- Stops two pins from sliding out of the left arm of a punch's lever, and is taken off by hand when a punch is changed.
- Datum: centre of the pivot pin, lever raised; y towards the user, z up.
- The drive pin is at y 10.9, z 5.1 mm.
- Both pins are 5 mm thick, with a groove 4 mm in diameter and 1 mm wide right against the lever's flange.
- The flange borders a 46 mm wide opening, reachable from above.
- A storage prop swings past: keep within 7 mm of the pivot pin's centre on the sides away from the drive pin.
- The pins turn a little in use; the axial push on them is small.
- Indoor use, 50,000 a year.

Both grooves lie in one plane, so a single flat clip can hold both pins, and one pull frees them. It is 0.5 mm stainless spring strip, 301, from a progressive die, and fits the 1 mm grooves loosely.

Only the pivot pin needs a snap. There the clip has a 4.1 mm eye above a 3.4 mm throat, between two prongs 1.2 mm wide. The 4 mm groove spreads each prong by 0.3 mm. A slit running up to 11.5 mm above the pivot pin's centre makes the prongs long enough: over about 11 mm the strain is 1.5 × 1.2 × 0.3 / 11² = 0.45 %, which hard spring strip takes. Over the drive pin the clip is a plain fork, open the same way, so both go on in one push from above.

The prongs end 4 mm below the pivot pin's centre, clear of the prop. At the top, a tab is turned out to 5.5 mm for a finger, with a 2 mm inside bend radius that the hard strip can take.

The part in CadQuery (millimetres):

```python
"""Left keeper. A comb with a finger tab. It snaps onto the pivot pin, at its origin, and forks over the drive pin.
x and y here are the brief's y and z, turned by 13 degrees so that the clip's top leans towards the user; z points away from the lever's flange."""

import math

import cadquery as cq

BASE_L = 185
CRANK = 12
SWING = 50
GROOVE_D = 4
STRIP_T, KEEPER_TILT, KEEPER_H, KEEPER_TAB, PRONG_L = 0.5, -13, 16.5, 5.5, 4
STRIP_BEND_R = 4 * STRIP_T  # spring strip takes no tighter bend
PRONG_W, CLIP_W, THROAT_W, SLIT_H = 2, 1.2, 3.4, 11.5


def flanged(reach, height, thickness, radius):
    """Section of a long sheet that ends at x = reach in a flange, turned up to that height."""
    outer = radius + thickness
    return (
        cq.Workplane("YZ")
        .moveTo(reach - BASE_L, 0)
        .lineTo(reach - outer, 0)
        .tangentArcPoint((outer, outer))
        .lineTo(reach, height)
        .lineTo(reach - thickness, height)
        .lineTo(reach - thickness, outer)
        .tangentArcPoint((-radius, -radius))
        .lineTo(reach - BASE_L, thickness)
        .close()
    )


angle, eye = math.radians(SWING / 2 - KEEPER_TILT), GROOVE_D + 0.1
drive_x, drive_y = CRANK * math.cos(angle), CRANK * math.sin(angle)
clip, left, right = THROAT_W / 2 + CLIP_W, drive_x - eye / 2 - PRONG_W, drive_x + eye / 2 + PRONG_W
low, back = drive_y - PRONG_L, SLIT_H + PRONG_W

comb = (
    cq.Workplane("XY")
    .polyline([(-clip, -PRONG_L), (clip, -PRONG_L), (clip, SLIT_H), (left, SLIT_H), (left, low), (right, low),
               (right, KEEPER_H), (left, KEEPER_H), (left, back), (-clip, back)])
    .close()
    .extrude(KEEPER_TAB)
)
for x, top, width in ((0, SLIT_H, THROAT_W), (drive_x, drive_y + eye / 2, eye)):
    slot = cq.Workplane("XY").center(x, top - KEEPER_H).slot2D(2 * KEEPER_H, width, 90).extrude(KEEPER_TAB)
    comb = comb.cut(slot)
comb = (
    comb.edges("|Z")
    .filter(lambda e: e.Center().y < low + 0.01 or e.Center().x < 0.01 - clip)
    .fillet(0.5)
    .cut(cq.Workplane("XY").circle(eye / 2).extrude(KEEPER_TAB))
)

keeper = (
    flanged(KEEPER_H, KEEPER_TAB, STRIP_T, STRIP_BEND_R)
    .extrude(2 * CRANK, both=True)
    .intersect(comb)
    .edges("|Y")
    .edges(">Z")
    .fillet(2)
)

result = keeper
```
